- Keeps eight hoses and cables apart and off the steel where they climb a subsea tower.
- Fits a round-ended slot in a 10 mm steel plate: 40 mm wide, with end centres 220 mm apart.
- Lines on the slot's middle line, measured from one end centre: 7 mm cable at 0; 25 mm hoses at 40 and 80; 20 mm at 115 and 142; 10 mm at 170, 195 and 220.
- The lines already have their end fittings when this part goes on.
- Oil mist, salt water, -10 to 45 °C; light side loads only.
- 4 needed a year.

Hoses chafe on a plate's edge, so the insert must be soft and resist oil. NBR slab does both, and at four a year it is simply cut to outline; a mould would never pay.

The slab is 10 mm thick, like the plate. Its outline is 42 mm wide in the 40 mm slot, so 1 mm of squeeze on each side holds it without screws or glue.

Each hole is cut 1 mm larger than its line, and the squeeze in the slot takes up that play. The thinnest web, between the two 20 mm hoses, is 6 mm. End fittings can't pass the holes, so the fitter slits the rubber to each hole with a knife and presses the lines in sideways. The slot then keeps the slits shut.

CAD program (OpenSCAD, mm):

```openscad
// Hose cushion. The origin is in the tower's middle: the end centre from which the lines are measured lies at (-520, 620), and they follow along +X.

$fn = 96;

RISER_Y = 620;
RISER_X = [-520, -480, -440, -405, -378, -350, -325, -300];
RISER_D = [7, 25, 25, 20, 20, 10, 10, 10];
GUIDE_T = 10;
GUIDE_SLOT = 40;

module riser_slot(width) {
    hull()
        for (x = [RISER_X[0], RISER_X[len(RISER_X) - 1]])
            translate([x, RISER_Y]) circle(d = width);
}

// it is slit to each hole with a knife when it is fitted
linear_extrude(height = GUIDE_T)
    difference() {
        riser_slot(GUIDE_SLOT + 2);
        for (i = [0 : len(RISER_X) - 1])
            translate([RISER_X[i], RISER_Y]) circle(d = RISER_D[i] + 1);
    }
```
